Six winding leads pass from a motor's iron frame into its terminal box through a hole, and this small part seals round them.
- Frame and box floor each have a 20 mm hole, in line. The frame is 13 mm thick there and the floor 7.5 mm.
- In the box, the leads turn to studs that are 30 mm or more to the side of the hole, with their lugs about 15 mm above the floor.
- The box floor has a recess round its hole, 30 mm across and 1.6 mm deep, open toward the frame.
- The box is screwed down metal to metal on the frame, so the recess depth is all the height there is.
- The leads are silicone insulated and must not rub on the edges of the holes.
- Oil, dust and sprayed water come at the joint from outside.
- 300 a year, in lots of a few dozen.

Metal-to-metal contact sets the squeeze for me: a 2 mm ring in a 1.6 mm recess is pressed by 0.4 mm, a fifth of its thickness, however hard the screws are pulled. NBR stands the oil.

The outside is 29.8 mm, so the ring drops into the recess and is centred there. It lies loose, and a dab of grease on its back holds it while the box goes on. The bore is 17 mm, smaller than the holes. It stands 1.5 mm inside their edges all round, so at the joint the leads lean on rubber and not on metal.

The ring doesn't guard the far edges of the holes, 5.9 mm beyond it in the box and 13 mm in the frame. The leads bend over the one in the box on their way to the studs, and soft silicone can be cut through there. So I ask the winding's designer for a glass-fibre sleeve of 3 mm bore on each lead, from its coil to its lug, slid on before the lug is crimped. Six sleeved leads, each about 4 mm thick, make a bundle of 12 mm, which still passes the ring.

It is a plain flat ring, laser cut from sheet, and lots this small don't pay for a mould.

The model, in OpenSCAD:

```openscad
// Box gasket. It seals the lead hole and keeps the leads off its edges at the joint; round it, the box seats on the bare frame.

$fn = 96;

eps = 0.01;

// Lead ring
bore = 17;
outside = 29.8;
width = 2;

module sleeve(inside, outside, length) {
    difference() {
        cylinder(d = outside, h = length);
        translate([0, 0, -eps])
            cylinder(d = inside, h = length + 2 * eps);
    }
}

sleeve(bore, outside, width);
```
